Each end of a sewer crawler's three wheel shafts runs in a 6002 bearing (15 x 32 x 9 mm), and this part holds that bearing in a 10 mm thick side rail; 360 are needed a year. Measured from the rail's outer face, the bearing's outer face lies 7 mm outboard and a 44 mm wheel hub turns 8.5 mm outboard, while the rail offers a 36 mm through bore and three M3 threads on a 43 mm circle. From the inner side comes either a bush with an M24 x 1 thread, lying 8.5 to 2.5 mm inside the outer face, which must pull an upright's foot against the rail, or a cover whose pilot enters the bore by 1.5 mm; a hard drop puts about 500 N across the bearing, in sewage and grit.

The bearing has to stand partly outside the rail and the bush has to pull from inside, so one turned piece does both. A 35.96 mm pilot reaches 8 mm into the rail's bore, which leaves 0.5 mm to the cover's pilot. It carries the cross load, so the screws don't.

The bearing's seat is 31.98 mm, a light press, and 9 mm deep, so the bearing ends flush with the 7 mm flange. Behind its floor 6 mm remain for the M24 x 1 thread, and the bush engages 5.5 mm of that.

The flange is 52 mm across. The wheel's hub passes 1.5 mm from it and covers the screw circle, so the three M3 heads are sunk 3 mm, flush with the face. That leaves 4 mm of metal under each head.

Aluminium 6061 is strong enough at 500 N and suits the rail. Pilot and thread are turned first, then the seat with the pilot held in soft jaws, which keeps the two concentric.

The model, in build123d:

```python
"""Bearing housing."""

from build123d import *

SLIP = 0.04  # off the shaft, where a piece slides on or turns
TIGHT = 0.02  # off the hole, for a bought pin or a bearing's outer ring
LEAD = -0.5  # lead-in chamfer
EDGE = -0.3  # broken edge
CLEAR = {2: 2.4, 2.5: 2.9, 3: 3.4, 4: 4.5, 5: 5.5, 6: 6.6, 8: 9}
CAP_HEAD = {2: 3.8, 2.5: 4.5, 3: 5.5, 4: 7, 5: 8.5, 6: 10, 8: 13}
B6002 = (15, 32, 9)
HOUSING_D, HOUSING_PILOT, HOUSING_FLANGE, HOUSING_REACH = 52, 36, 7, 8
HOUSING_SCREWS_R = 21.5
BUSH_THREAD = 24


def outline(*corners, plane=Plane.XY):
    """A face through (u, v) corners. A third value rounds that corner, or chamfers it if negative."""
    with BuildSketch(plane) as sketch:
        Polygon(*[c[:2] for c in corners], align=None)
        for u, v, size in (c for c in corners if len(c) == 3):
            corner = sketch.vertices().sort_by_distance((u, v, 0))[0]
            fillet(corner, size) if size > 0 else chamfer(corner, -size)
    return sketch.sketch


def half_section(*corners):
    """The half section of a turned piece, through (diameter, z) corners."""
    return outline(*[(c[0] / 2, *c[1:]) for c in corners], plane=Plane.XZ)


def at_height(z, flipped=False):
    """A plane for holes that go down from z, or up from it if flipped."""
    return Plane((0, 0, z), x_dir=(1, 0, 0), z_dir=(0, 0, -1 if flipped else 1))


def drill(d, depth):
    Cylinder(d / 2, depth, align=(Align.CENTER, Align.CENTER, Align.MAX), mode=Mode.SUBTRACT)


def counterbore(size, depth, head_depth, head=None):
    drill(CLEAR[size], depth)
    drill(head or CAP_HEAD[size] + 0.5, head_depth)


bore, floor = B6002[1] - TIGHT, HOUSING_FLANGE - B6002[2]
with BuildPart() as housing:
    revolve(half_section((BUSH_THREAD, -HOUSING_REACH), (HOUSING_PILOT - SLIP, -HOUSING_REACH, LEAD), (HOUSING_PILOT - SLIP, 0), (HOUSING_D, 0, EDGE),
                         (HOUSING_D, HOUSING_FLANGE, -1), (bore, HOUSING_FLANGE, LEAD), (bore, floor), (BUSH_THREAD, floor)))
    with Locations(at_height(HOUSING_FLANGE)), PolarLocations(HOUSING_SCREWS_R, 3):
        counterbore(3, HOUSING_FLANGE, 3)

result = housing.part
```
